- Holds a fan and a foam filter in an electrical cabinet's wall, and guards the blades when the filter is out.
- Datum: centre of the cut-out on the wall's outer face; x across, y up, z outward (mm).
- Wall: cut-out 144 square; M5 bolts at x ±81, y ±52.
- Fan: 119 square, face at z −20.5, duct 115 wide, holes on a 104.8 square for No. 8 screws. The rotor lies 1.5 behind that face.
- Filter: 139 square, 9.5 thick, pressed to 8.5 by the cover at z 2.
- Cover: 182 x 154 inside, end stops at x ±89.2, rests at z 2. Catch its four outward-facing ledges at x ±89.5, y ±38, z 6.1 with 1 mm of bite; its ceiling is at z 8.5. It closes with 60 N at most and is pried off.
- Blade guard: gaps 8 at most; a 25 N push must not reach the rotor.
- Self-extinguishing; 20,000 a year.

The catches must flex and the case must not burn, so it is PC-ABS V0, injection moulded in a two-part mould without slides.

A 142 mm well passes the cut-out, and the flange takes the bolts in open slots. Two ledges at z −6.5 carry the filter, 8.5 mm under the cover. Below them, a grid of 2 mm bars leaves gaps of up to 6.4 mm. Bosses 2 mm high keep it 3.5 mm from the rotor, and the bars are 4.5 mm deep because 2 mm would be 11 times softer. A rim 120.5 mm inside centres the fan.

Each hook is a post 8 mm high on a tongue freed by two slits. The tongue thins from 1.8 to 1 mm, so it bends there: about 10 N a hook, at some 23 MPa. The barbs stand beyond the flange's ends, where steel from the back half of the mould can form their undersides.

The part in CadQuery (millimetres):

```python
"""Housing. Here z = 0 is the back of its floor; the wall's outer face is at z = FLANGE_Z, and the hooks' heights count from there."""

import cadquery as cq
from math import radians, tan

WALL, BLEND = 2, 0.5
LEAD_IN = 0.7  # the flange's chamfer guides the cover (the grille) on
DRAFT, STEEP_DRAFT = 1, 3
QUARTERS = [(1, 1), (-1, 1), (-1, -1), (1, -1)]
FAN_PITCH = 104.8
FLANGE_L, FLANGE_W, FLANGE_R, FLANGE_Z = 178, 153, 6, 18.5
WELL, PLENUM_L, STEP_Z = 142, 134.5, 10  # the well passes a wall cut-out 144 square
RIM_INSIDE, RIM_WALL, RIM_H, RIM_R = 120.5, 1.2, 4, 1  # takes a fan frame of 119 to 120
STAND_OFF, STAND_OFF_D = 2, 8.5  # four bosses hold the grid clear of the rotor
SEAT_INSIDE, SEAT_R = 117, 3  # a ledge in the rim shuts the gap to the fan's face
OPENING, BAR, BAR_PITCH, BARS = 115, 2, 8.35, 13
BAR_DEPTH, BAR_L = 4.5, 120
CROSS_PITCH = 4 * BAR_PITCH
SCREW_PAD, SCREW_HOLE = 9, 4.6
BOLT_L, BOLT_W, BOLT_SLOT = 162, 104, 5.5  # open slots for No. 10 or M5 wall bolts
SPARE_HOLE, HEX_AF, HEX_DEPTH = 4, 9.5, 0.5
NICK_Y, NICK_W, NICK_DEPTH = 20, 6, 1
HOOK_Y, HOOK_W = 38, 16
SLIT = 1  # wide enough for a blade of mould steel
TONGUE_ROOT, ROOT_T, TAPER_END, HOOK_T = 76.5, 1.8, 86, 1  # the tongue tapers: stiff against a pull, supple at its heel
POST_X, POST_H = 89.2, 8  # so that it springs aside
BARB_X, BARB_LAND, BITE, LEDGE_Z = 90.5, 0.3, 1, 6.1  # the barb reaches 1 over the grille's ledge
ENTRY_ANGLE, RETURN_ANGLE = 35, 30  # the barb's top from upright, its underside from level
BARB_Z = LEDGE_Z + BITE * tan(radians(RETURN_ANGLE))
GRILLE_L = 186
GRILLE_H = 10.5
FAN_SCREWS = [(sx * FAN_PITCH / 2, sy * FAN_PITCH / 2) for sx, sy in QUARTERS]


def level(z):
    return cq.Workplane("XY", origin=(0, 0, z))


def rounded(length, width, radius):
    return cq.Sketch().rect(length, width).vertices().fillet(radius).reset()


def well(inset=0):
    """The stepped well under the flange: its outside, or with an inset the room in it."""
    lean = 2 * tan(radians(DRAFT))
    plenum = (
        level(STEP_Z + inset)
        .rect(PLENUM_L - 2 * inset, WELL - 2 * inset - lean * (FLANGE_Z - STEP_Z))
        .extrude(-STEP_Z, taper=DRAFT)
    )
    return (
        level(FLANGE_Z + inset)
        .rect(WELL - 2 * inset, WELL - 2 * inset)
        .extrude(STEP_Z - FLANGE_Z, taper=DRAFT)
        .union(plenum)
        .edges("not >Z")
        .fillet(BLEND)
    )


def nut_seats():
    flat, corner = HEX_AF / 2, HEX_AF * tan(radians(30))  # flats face along x, corners point along y
    seat = (
        level(FLANGE_Z)
        .polyline([
            (flat, -corner / 2), (flat, corner / 2), (0, corner),
            (-flat, corner / 2), (-flat, -corner / 2), (0, -corner),
        ])
        .close()
        .extrude(HEX_DEPTH, taper=STEEP_DRAFT)
    )
    return seat.translate((BOLT_L / 2, 0, 0)).union(seat.translate((-BOLT_L / 2, 0, 0)))


def screw_holes():
    depth = WALL + STAND_OFF
    return (
        level(-STAND_OFF)
        .pushPoints(FAN_SCREWS)
        .circle(SCREW_HOLE / 2 + depth * tan(radians(DRAFT)))
        .extrude(depth, taper=DRAFT)
    )


def hook_lanes():
    """The drafted width of the hooks, and of the steel that rises beside them."""
    return (
        level(FLANGE_Z)
        .rarray(1, 2 * HOOK_Y, 1, 2)
        .rect(GRILLE_L, HOOK_W)
        .extrude(GRILLE_H, taper=STEEP_DRAFT)
    )


def hooks():
    """Four barbed posts, each on a tongue that lets it swing inward."""
    lean, back, nose = POST_H * tan(radians(DRAFT)), POST_X - HOOK_T, BARB_Z + BARB_LAND
    throat = (POST_X + lean, BARB_Z - (BARB_X - POST_X - lean) * tan(radians(RETURN_ANGLE)))
    points = [
        (TONGUE_ROOT - BLEND, 0), (POST_X, 0), throat, (BARB_X, BARB_Z), (BARB_X, nose),
        (BARB_X - (POST_H - nose) * tan(radians(ENTRY_ANGLE)), POST_H), (back + lean, POST_H), (back, HOOK_T),
        (TAPER_END, HOOK_T), (TONGUE_ROOT + BLEND, ROOT_T), (TONGUE_ROOT, WALL), (TONGUE_ROOT - BLEND, WALL),
    ]
    hook = (
        cq.Sketch()
        .polygon(points + points[:1])
        .vertices(cq.selectors.NearestToPointSelector((POST_X, 0, 0)))
        .fillet(2 * HOOK_T)
        .reset()
        .vertices(cq.selectors.NearestToPointSelector((back, HOOK_T, 0)))
        .fillet(HOOK_T)
        .reset()
        .vertices(">X")
        .fillet(BARB_LAND)
        .reset()
    )
    posts = (
        cq.Workplane("XZ", origin=(0, 0, FLANGE_Z))
        .placeSketch(hook)
        .extrude(FLANGE_W / 2, both=True)
    )
    return posts.union(posts.mirror("YZ")).intersect(hook_lanes())


def around_well(z):
    """Selects the edges at height z that run round the well."""
    reach = WELL / 2 + WALL
    return cq.selectors.BoxSelector((-reach, -reach, z - 0.01), (reach, reach, z + 0.01))


housing = (
    level(FLANGE_Z)
    .placeSketch(rounded(FLANGE_L, FLANGE_W, FLANGE_R))
    .extrude(WALL, taper=DRAFT)
    .faces(">Z")
    .edges()
    .chamfer(LEAD_IN)
)

# the flange's cut-outs are widest at its top
spread = 2 * WALL * tan(radians(DRAFT))
cutouts = (
    level(FLANGE_Z + WALL)
    .rarray(FLANGE_L, BOLT_W, 2, 2)
    .slot2D(FLANGE_L - BOLT_L + BOLT_SLOT + spread, BOLT_SLOT + spread)
    .rarray(FLANGE_L, 2 * HOOK_Y, 2, 2)
    .rect(FLANGE_L - 2 * TONGUE_ROOT + spread, HOOK_W + 2 * SLIT + spread)
    .rarray(BOLT_L, 1, 2, 1)
    .circle((SPARE_HOLE + spread) / 2)
    .pushPoints([(FLANGE_L / 2, NICK_Y), (FLANGE_L / 2, -NICK_Y)])
    .rect(2 * NICK_DEPTH + spread, NICK_W + spread)
    .extrude(-WALL, taper=DRAFT)
)
housing = housing.cut(cutouts).cut(nut_seats()).union(well()).cut(well(WALL))
housing = housing.edges(around_well(FLANGE_Z + WALL)).fillet(WALL / 2)
housing = housing.edges(around_well(FLANGE_Z)).fillet(BLEND)

# finger grid, with a pad for each fan screw; its bars stand above the floor
flare = 2 * WALL * tan(radians(STEEP_DRAFT))  # sizes hold at the top of the floor, and grow by this to its underside
pad_pitch = FAN_PITCH + SCREW_PAD
pads = (
    level(0)
    .rarray(pad_pitch, pad_pitch, 2, 2)
    .placeSketch(rounded(2 * SCREW_PAD + flare, 2 * SCREW_PAD + flare, (SCREW_PAD + flare) / 2))
    .extrude(WALL, taper=STEEP_DRAFT)
)
opening = level(WALL).rect(OPENING, OPENING).extrude(-WALL, taper=STEEP_DRAFT).cut(pads)

bars = (
    level(0)
    .rarray(1, BAR_PITCH, 1, BARS)
    .rect(3 * CROSS_PITCH + flare, BAR + flare)
    .extrude(BAR_DEPTH, taper=STEEP_DRAFT)
)
uprights = (
    level(0)
    .rarray(CROSS_PITCH, 1, 4, 1)
    .rect(BAR + flare, BAR_L + flare)
    .extrude(BAR_DEPTH, taper=STEEP_DRAFT)
)
crossbars = (
    level(0)
    .rarray(1, CROSS_PITCH, 1, 2)
    .rect(BAR_L + flare, BAR + flare)
    .extrude(BAR_DEPTH, taper=STEEP_DRAFT)
)
# the room over the pads widens upward
rise = BAR_DEPTH - WALL
gain = 2 * rise * tan(radians(STEEP_DRAFT))
pad_room = (
    level(BAR_DEPTH)
    .rarray(pad_pitch, pad_pitch, 2, 2)
    .placeSketch(rounded(2 * SCREW_PAD + gain, 2 * SCREW_PAD + gain, (SCREW_PAD + gain) / 2))
    .extrude(-rise, taper=STEEP_DRAFT)
)
grid = bars.union(uprights).union(crossbars).cut(pad_room)
housing = housing.cut(opening).union(grid)

# rim, ledge and bosses for the 119 mm fan frame and its 104.8 mm square of screws
rim_outside = RIM_INSIDE + 2 * RIM_WALL
for inside, radius, height in (RIM_INSIDE, RIM_R, RIM_H), (SEAT_INSIDE, SEAT_R, STAND_OFF):
    lean = height * tan(radians(DRAFT))
    room = (
        level(-height)
        .placeSketch(rounded(inside + 2 * lean, inside + 2 * lean, radius + lean))
        .extrude(height, taper=DRAFT)
    )
    ring = (
        level(0)
        .placeSketch(rounded(rim_outside, rim_outside, RIM_WALL + RIM_R))
        .extrude(-height, taper=DRAFT)
        .cut(room)
    )
    housing = housing.union(ring)
bosses = level(0).pushPoints(FAN_SCREWS).circle(STAND_OFF_D / 2).extrude(-STAND_OFF, taper=DRAFT)
housing = housing.union(bosses).cut(screw_holes()).union(hooks())

result = housing
```
